This is the front leg of a folding camp chair for a 150 kg sitter. It leans back 29° from vertical and carries the seat's pivot. Distances run up its axis from the floor.

- A rubber foot and steel washer support its lower end, 11.5 mm up.
- At 42 mm a brace swivels on a 10 mm bush across the chair.
- At 545.6 mm the seat's M8 bolt passes through a 12 mm bush across the chair.
- Two head plates lie on its sides, held by 5 mm rivets at 619 and 653 mm. They carry the rear leg's pivot at 715 mm, 24 mm beside the axis. The rear leg's end sweeps an 18 mm radius there.
- Estimated bending at the seat bolt, in the side view: 103.5 N·m.
- Outdoor use; 120,000 a year.

Bending at the seat bolt governs, so I start there. A 22 × 1 mm tube in S355 has a section modulus of 331 mm³. The bush hole runs across the chair and so lies near the neutral axis for this bending, leaving about 300 mm³. That gives 103,500 / 300 = 345 MPa against a yield of 355. A 0.8 mm wall would reach about 418 MPa, so 1 mm is the least that works, with little reserve.

The leg stays straight: saw, drill, powder coat. It is 660 mm long and stops at 671 mm, well clear of the rear leg's end. All four holes run the same way, so one jig sets them. They are 10.2 and 12.2 mm for the bushes, 0.2 mm over size, and 5.3 mm for the rivets.

CAD program (OpenSCAD, mm):

```openscad
// Front leg.

$fn = 96;

function polar(length, angle) = length * [cos(angle), sin(angle)];

// Where two lines cross.
function meet(p, p_angle, q, q_angle) =
    p + polar((q - p) * polar(1, q_angle - 90) / sin(q_angle - p_angle), p_angle);

FRONT_TUBE = [22, 1];  // diameter, wall
BUSH_6 = [10, 1.8];
BUSH_8 = [12, 1.8];
HOLE_5 = 5.3;
PLAY = 0.2;
BUSH_HOLE_6 = BUSH_6[0] + PLAY;
BUSH_HOLE_8 = BUSH_8[0] + PLAY;
REAR_ANGLE = 64.5;
FRONT_ANGLE = 119;
SEAT_ANGLE = 22.5;
REAR_LEG = 680;
FITTING_AT = 369;
FITTING_UP = 76;
FITTING_OUT = 21;
PLATE_DROP = 24;
PLATE_RIVETS = [62, 96];
LEG_YOKE = 42;
LEG_TOP = 44;
APEX = polar(REAR_LEG, REAR_ANGLE);
FITTING_PIVOT = polar(FITTING_AT, REAR_ANGLE);
MAIN = FITTING_PIVOT + polar(FITTING_UP, REAR_ANGLE) + polar(FITTING_OUT, REAR_ANGLE + 90);
LEG_HEAD = APEX + polar(PLATE_DROP, FRONT_ANGLE - 90);
RAIL = MAIN + polar(PLATE_DROP, SEAT_ANGLE - 90);
FRONT_FOOT = meet(LEG_HEAD, FRONT_ANGLE, [0, 0], 0);
SEAT_PIVOT = meet(LEG_HEAD, FRONT_ANGLE, RAIL, SEAT_ANGLE);
FRONT_LEG = norm(LEG_HEAD - FRONT_FOOT);
FOOT_SOLE = 3;
FOOT_RIM = 2.5;
FOOT_EDGE = 2.5;
FOOT_WASHER = 2;

// Along x, with cross holes [x, d] along z.
module straight_tube(tube, start, end, holes) {
    diameter = tube[0];
    wall = tube[1];
    difference() {
        translate([start, 0, 0])
            rotate([0, 90, 0])
                linear_extrude(end - start)
                    difference() {
                        circle(d = diameter);
                        circle(d = diameter - 2 * wall);
                    }
        for (hole = holes)
            translate([hole[0], 0, 0])
                cylinder(d = hole[1], h = 2 * diameter, center = true);
    }
}

// How far up the leg's axis the sole lies when its rim touches the floor.
function foot_lift(tube, angle) =
    let (lean = abs(90 - angle))
    (tube[0] / 2 + FOOT_RIM - FOOT_EDGE) * tan(lean) + FOOT_EDGE * (1 / cos(lean) - 1);

straight_tube(
    FRONT_TUBE,
    start = foot_lift(FRONT_TUBE, FRONT_ANGLE) + FOOT_SOLE + FOOT_WASHER,
    end = FRONT_LEG - LEG_TOP,
    holes = [
        [LEG_YOKE, BUSH_HOLE_6],
        [norm(SEAT_PIVOT - FRONT_FOOT), BUSH_HOLE_8],
        for (u = PLATE_RIVETS) [FRONT_LEG - u, HOLE_5]
    ]
);
```
